Needed: the upper half of a slide-in battery case for a small quadcopter, which also locks the 23 g pack into the craft. Millimetres; y toward the tail, z from the ground.

- It closes for good on an ABS tray: rim at z 23, half-width 13.85, y -21 to 40.9, wall 0.95, with a rebate 0.25 wide and 0.25 deep in the rim's inner edge for the weld's melt. The tray's nose has a socket 8 wide, and its tail a notch 16.8 wide and 1.35 deep.
- The craft's roof over the pack is at z 24.2 as far back as y 18.5, and beyond that wherever |x| > 11.9.
- The craft's tail wall, lower edge z 25.3, inner face y 39.4, is what the pack can lock behind. A notch 8.7 wide from y 33 opens upward for the thumb, and runs out through that wall.
- A charge board, top at z 15.6, must be held down at (±10.4, 36.8).
- One thumb releases it, many hundreds of times.
- 60,000 a year.

Locking and closing can share one piece if part of the lid is a spring. Two slots free a tongue 16 mm wide in the tail. Its two barbs reach z 26.1, so they catch 0.8 mm of the tail wall, with 0.4 mm of room to click in.

The tongue is 1.7 mm thick and 15.5 mm long from root to barb. To release, it strains 1.5 x 1.7 x 0.8 / 15.5² = 0.85 %, which ABS should bear many times; its life is to be tested. The tray's notch stops it at about 1.2 %. I estimate about 10 N at the thumb. A ridged, hollow pad rises through the craft's notch to take it.

Under the low roof the lid is only 1.0 mm thick, and its nose is bevelled to lead in. Side ribs locate it across the tray, and two posts hold the charge board down. Lengthwise the ribs let it slip 0.4 mm toward the tail, which would use up the barbs' room to click in, so the welding fixture must hold it flush with the tray's ends, within 0.2 mm. A small moulded ridge along the rim melts in the ultrasonic weld.

CAD program (CadQuery, mm):

```python
"""Battery lid, drawn as it is after the weld. As moulded it has an energy director, which the weld melts down into the tray's flash trap; for the mould, set moulded to True."""

import math
import cadquery as cq

DRAFT = 0.6
WALL = 1.0
THIN = 0.95
SLIP = 0.1  # play between mouldings that don't move
CREASE_X = 14.5
TAIL_Y = 41
CROWN = 1.4
END_R = CREASE_X**2 / (2 * CROWN) + CROWN / 2  # radius of the tail in plan
PAD_W, PAD_Y, PAD_TOP, RIDGE_TOP = 8.0, 33.4, 29.8, 30.6
PACK_X, PACK_Y, PACK_TOP, PACK_R = 13.85, -21, 24.0, 1.5
LID_T, NOSE_RAMP = 1.0, (1.5, 0.5)
LID_Z = PACK_TOP - LID_T
DIRECTOR_W, DIRECTOR_H, TRAP_W, TRAP_H = 0.4, 0.3, 0.25, 0.25
LATCH_Y = 23.5
LATCH_X = 8
LATCH_SLOT = 1.0
LATCH_T, LATCH_ROOT_X, LATCH_ROOT_Y = 1.7, 11.4, 19.2  # the lid is as thick as the tongue round its root
LATCH_TOP = LID_Z + LATCH_T
BARB_W, BARB_Y, BARB_L, BARB_H = 2.0, TAIL_Y - 2.0, 3.4, 1.4
SOCKET_W = 8
BOARD_T = 0.8
CHARGE_Z = 14.8
CHARGE_TOP = CHARGE_Z + BOARD_T
CHARGE_POSTS, POST_D = [(-10.4, 36.8), (10.4, 36.8)], 1.6


def pack_plan(inset):
    """The lid's outline at the height of the rim."""
    x, y, r = PACK_X - inset, PACK_Y + inset, PACK_R - inset
    end_r, end_y = END_R - inset, TAIL_Y - SLIP - END_R
    corner_y = end_y + math.sqrt(end_r**2 - x**2)
    return (
        cq.Workplane("XY", origin=(0, 0, LID_Z))
        .moveTo(-x + r, y)
        .lineTo(x - r, y)
        .tangentArcPoint((x, y + r), relative=False)
        .lineTo(x, corner_y)
        .threePointArc((0, end_y + end_r), (-x, corner_y))
        .lineTo(-x, y + r)
        .tangentArcPoint((-x + r, y), relative=False)
        .close()
    )


def on_rim(outer, inner, depth, flank):
    """A ridge that hangs from the lid along the tray's rim, between two insets; it stops short of the socket and the latch."""
    return (
        pack_plan(outer).extrude(-depth, taper=flank)
        .cut(pack_plan(inner).extrude(-depth, taper=-flank))
        .cut(cq.Workplane("XY", origin=(0, PACK_Y, LID_Z)).box(SOCKET_W + 2 * WALL, 4 * PACK_R, 2))
        .cut(cq.Workplane("XY", origin=(0, TAIL_Y, LID_Z)).box(2 * (LATCH_X + LATCH_SLOT + SLIP), 4 * PACK_R, 2))
    )


def flash_trap():
    """The weld's melt, which fills the rebate in the inner edge of the tray's rim."""
    return on_rim(THIN - TRAP_W, THIN, TRAP_H, 0)


def lid_plate():
    rim = cq.Workplane("XY", origin=(0, 0, LID_Z))
    pad_l, post_h = TAIL_Y - 0.3 - PAD_Y, LID_Z - CHARGE_TOP - SLIP / 2
    pad_mid = PAD_Y + pad_l / 2
    lid = pack_plan(0).extrude(LATCH_T)

    # It is thin where it runs under the roof, and its nose has a lead-in
    roof = (
        cq.Workplane("YZ")
        .polyline([
            (PACK_Y, PACK_TOP - NOSE_RAMP[1]),
            (PACK_Y + NOSE_RAMP[0], PACK_TOP),
            (LATCH_ROOT_Y, PACK_TOP),
            (LATCH_ROOT_Y + NOSE_RAMP[0], LATCH_TOP),
            (PACK_Y, LATCH_TOP),
        ])
        .close()
        .extrude(PACK_X, both=True)
    )
    sides = (
        cq.Workplane("XY", origin=(0, 0, PACK_TOP))
        .pushPoints([(side * (LATCH_ROOT_X + 2), 0) for side in (-1, 1)])
        .box(4, 2 * TAIL_Y, LATCH_T, centered=(True, True, False))
    )
    lid = lid.cut(roof).cut(sides)

    # Two slots free the latch's tongue; ribs locate the lid across the tray, and two posts hold the charge board down
    slots = (
        rim.center(0, LATCH_Y + 30 / 2)
        .rarray(2 * LATCH_X + LATCH_SLOT, 1, 2, 1)
        .rect(LATCH_SLOT, 30)
        .extrude(LATCH_T)
        .edges("|Z")
        .fillet(0.4)
    )
    rib_l = TAIL_Y - PACK_Y - 4.2
    ribs = (
        cq.Workplane("XY", origin=(0, PACK_Y + THIN + SLIP / 2 + 0.6 + rib_l / 2, LID_Z))
        .rarray(2 * (PACK_X - THIN) - LID_T - SLIP, 1, 2, 1)
        .rect(LID_T, rib_l)
        .extrude(-THIN)
    )
    posts = (
        cq.Workplane("XY", origin=(0, 0, LID_Z))
        .pushPoints(CHARGE_POSTS)
        .circle(POST_D / 2)
        .extrude(-post_h, taper=DRAFT)
    )
    lid = lid.cut(slots).union(ribs).union(posts)

    # Thumb pad with its ridge, cored from below
    pad = (
        cq.Workplane("XY", origin=(0, pad_mid, LATCH_TOP))
        .placeSketch(cq.Sketch().rect(PAD_W, pad_l).vertices().fillet(1))
        .extrude(RIDGE_TOP - LATCH_TOP, taper=DRAFT)
    )
    above_pad = (
        cq.Workplane("XY", origin=(0, PAD_Y + pad_l - 1.1 - pad_l, PAD_TOP))
        .box(2 * PAD_W, 2 * pad_l, 3, centered=(True, True, False))
    )
    core = (
        cq.Workplane("XY", origin=(0, pad_mid, LID_Z))
        .placeSketch(cq.Sketch().rect(PAD_W - 2 * LID_T, pad_l - 2 * LID_T).vertices().fillet(0.4))
        .extrude(PAD_TOP - LID_T - LID_Z, taper=DRAFT)
    )
    lid = lid.union(pad).cut(above_pad).cut(core)

    # Barbs that catch behind the craft's tail wall
    for x in (-LATCH_X, LATCH_X - BARB_W):
        barb = (
            cq.Workplane("YZ", origin=(x, BARB_Y, LATCH_TOP))
            .polyline([(-BARB_L, 0), (0, 0), (0, BARB_H), (-0.6, BARB_H)])
            .close()
            .extrude(BARB_W)
        )
        lid = lid.union(barb)
    return lid


moulded = False

land = (THIN - TRAP_W) / 2
ridge = on_rim(land - DIRECTOR_W / 2, land + DIRECTOR_W / 2, DIRECTOR_H, 30) if moulded else flash_trap()

result = lid_plate().union(ridge)
```
